Some customers bolt a gear pump behind our piston pump. This part joins the two shafts, and stays in place in every pump, also when the gear pump is absent. That makes 3,000 a year.

Take the rear mounting face as zero and measure forward into the pump:
- Our shaft: nine teeth, 16/32 pitch, 30°, 15.5 mm over the tips, from 33 to 45 mm. Ahead of the teeth is a plain neck of 11.7 mm, up to a shoulder at 58 mm.
- Gear pump's shaft: the same spline (SAE 5/8 in), reaching in to 32 mm.
- Gear pump's spigot: enters a recess 8 mm deep.
- Port block: a 32 mm bore surrounds the part.

It carries 40 N m at 3,000 rpm, in oil at up to 80 °C. It must not creep along our shaft, and it has to come off from the rear when the bearing in front of it is serviced.

Both shafts have the same spline, so one profile broached right through serves both ends. The sleeve is turned from 42CrMo4 and hardened, because the load sits on small tooth flanks.

It is 48 mm long, from 9 to 57 mm inside the mounting face. That keeps it 1 mm clear of the spigot's recess and 1 mm clear of our shaft's shoulder. The gear pump's shaft gets 23 mm of engagement. Ours has only about 9.5 mm of full teeth: 40 N m at 7 mm radius is 5.7 kN, and over nine flanks 1.4 mm high that gives about 48 MPa.

The outside is 25 mm, which leaves 3.5 mm all round in the bore and a wall of 4.5 mm over the teeth.

An M5 set screw stops it creeping. It stands on the plain neck just ahead of our shaft's teeth, so if the sleeve starts to slide off, the screw meets the teeth. No key reaches the screw through the 3.5 mm gap in the bore, so the port block comes off first, rearward over the sleeve. With the screw backed out, the sleeve then pulls off to the rear.

The part in FreeCAD (millimetres):

```python
"""Coupling.

z = 0 is the sleeve's front end, 57 mm inside the rear mounting face, and z runs to the rear.
COUPLING_Z and GRUB_Z are measured rearward from the pump's front flange, 204 mm ahead of that face.
"""

import FreeCAD as App
import Part
from FreeCAD import Vector
from math import acos, cos, degrees, pi, radians, sin, tan


def polar(radius, angle):
    return Vector(radius * cos(radians(angle)), radius * sin(radians(angle)), 0)


MODULE = 25.4 / 16
REAR_SPLINE = (9, 11.9, 15.5)
SPLINE_PLAY = 0.15
COUPLING_D = 25
COUPLING_Z = (147, 195)
GRUB_D = 5
GRUB_Z = 156.3


def spline_points(spline, steps=2):
    """Points from root to tip of each involute flank, all round; a hub has play on flanks and diameters."""
    teeth, _, tip = spline
    pitch = MODULE * teeth
    low, high = pitch - MODULE, tip + 0.4
    sizes = [low + (high - low) * k / steps for k in range(steps + 1)]

    def half(d):
        pressure = acos(min(pitch * cos(pi / 6) / d, 1))
        return degrees((pi / 2 + SPLINE_PLAY / MODULE) / teeth + tan(pi / 6) - pi / 6 - tan(pressure) + pressure)
    return [[polar(d / 2, (k + 0.5) * 360 / teeth + side * half(d)) for d in sizes[::-side]] for k in range(teeth) for side in (-1, 1)]


def spline_section(spline):
    flanks = spline_points(spline)
    edges = []
    for flank, following in zip(flanks, flanks[1:] + flanks[:1]):
        start, end = flank[-1], following[0]
        middle = (start + end).normalize() * start.Length
        edges.append(Part.Arc(*flank).toShape())
        edges.append(Part.Arc(start, middle, end).toShape())
    return Part.Face(Part.Wire(edges))


r, length = COUPLING_D / 2, COUPLING_Z[1] - COUPLING_Z[0]
coupling = Part.makeCylinder(r, length)
coupling = coupling.makeChamfer(1, [e for e in coupling.Edges if isinstance(e.Curve, Part.Circle)])
coupling = coupling.cut(spline_section(REAR_SPLINE).extrude(Vector(0, 0, length)))
grub_hole = Part.makeCylinder(GRUB_D / 2, r + 1, Vector(0, 0, GRUB_Z - COUPLING_Z[0]), Vector(1, 0, 0))
coupling = coupling.cut(grub_hole)

result = coupling
Part.show(result)
```
